A toothed polyurethane track belt, 80 mm wide, is steered by a rib under its middle, and needs a side stop on both faces of each 82 mm wide acetal pulley in case the rib climbs out. On the pulley's axis, the tooth tips lie at 106.4 mm diameter, the belt's back at 110.5 and its rubber tread at 124.5; M3 threads wait in the pulley's face at 38 radius, 120 degrees apart; a shaft shoulder 34 across passes through the middle; and a fixed beam stands 4 from the face. It runs wet and gritty, and 1,600 a year are needed.

With only 4 mm to the beam, the stop must be a thin disc with nothing standing out of it. I make it 3 thick, which leaves 1 mm to the beam, and countersink the three M3 screws, since a button head would rub.

The diameter is 112. That is 0.7 above the belt's back at the radius, enough to catch the whole polyurethane edge, yet well below the tread, so the disc never touches the glass. The 36 mm hole clears the shaft's shoulder by 1 all round.

Acetal slides on a wet belt edge without lubricant or coating, and it expands with the pulley that it is screwed to. A flat disc needs no mould: it is laser-cut from sheet, and the screw holes are drilled and countersunk afterwards.

The model, in CadQuery:

```python
"""Pulley flange."""

import math
import cadquery as cq

CLEAR = {3: 3.4, 4: 4.5, 5: 5.5, 6: 6.6, 8: 8.5}
SINK = 2.24  # ISO 10642 head, in screw diameters
FLANGE_D, FLANGE_T, FLANGE_HOLE, FLANGE_SCREWS, FLANGE_SCREW_AT = 112, 3, 36, (60, 180, 300), 38


def polar(r, degrees):
    return r * math.cos(math.radians(degrees)), r * math.sin(math.radians(degrees))


flange = (
    cq.Workplane("XY")
    .circle(FLANGE_D / 2)
    .circle(FLANGE_HOLE / 2)
    .extrude(FLANGE_T)
    .faces(">Z")
    .workplane(origin=(0, 0, FLANGE_T))
    .pushPoints([polar(FLANGE_SCREW_AT, a) for a in FLANGE_SCREWS])
    .cskHole(CLEAR[3], SINK * 3, 90)
)

result = flange
```
